One side of the small belt pulley in a wafer prealigner is open, because its grooves are cut from there. A guide ring has to close it and keep the belt from walking off.

Take the end face of the pulley's teeth as zero. The teeth are 13.6 mm across. Beyond them stands a plain hollow neck, 8.04 mm in diameter and 6 mm long, for the ring to sit on. The belt is rubber, 6 mm wide; its edge runs 0.5 mm short of the face and its back lies on a 16 mm circle. It touches the ring only when it wanders.

A cover begins 8.1 mm above the face. The pulley turns at up to 240 rpm in both directions, in a clean room, so the belt must shed as little as possible. We need 300 rings a year.

The ring has to stay square and tight on a short neck and be gentle to a rubber edge. It is turned from 6061 bar in the same way as any small collar, then tumbled.

Its rim is 18 mm across, 1 mm higher than the belt's back all round, so the belt can't climb over it. The face toward the belt is flat out to 14 mm, where it rests against the teeth. From there it slopes away by 0.4 mm to the edge. A wandering belt meets this slope and is led back, where a square edge would shave it and make dust.

The rim is only 1.5 mm thick, too short a seat to hold by itself. A collar 12 mm across therefore carries the bore on to the neck's full 6 mm. The 8 mm bore is pressed over 8.04 mm, and no screw is needed. The ring ends 2.1 mm below the cover.

CAD program (build123d, mm):

```python
"""Pulley flange. Flared on the belt's side, so that it guides the belt's edge without cutting it."""

from build123d import *

PINION_HUB_D = 18
PINION_NECK_D, PINION_NECK_L, PINION_FLANGE_T, PINION_COLLAR_D = 8, 6, 1.5, 12


def turned(profile, mode=Mode.ADD):
    """A profile of (radius, z) points, revolved about z."""
    with BuildPart(mode=Mode.PRIVATE) as body:
        with BuildSketch(Plane.XZ):
            Polygon(*profile, align=None)
        revolve(axis=Axis.Z)
    add(body.part, mode=mode)


bore, collar, rim = PINION_NECK_D / 2, PINION_COLLAR_D / 2, PINION_HUB_D / 2
with BuildPart() as flange:
    turned([(bore, 0.2), (bore + 0.2, 0), (rim - 2, 0), (rim, 0.4), (rim, PINION_FLANGE_T), (collar, PINION_FLANGE_T),
            (collar, PINION_NECK_L), (bore, PINION_NECK_L)])

result = flange.part
```
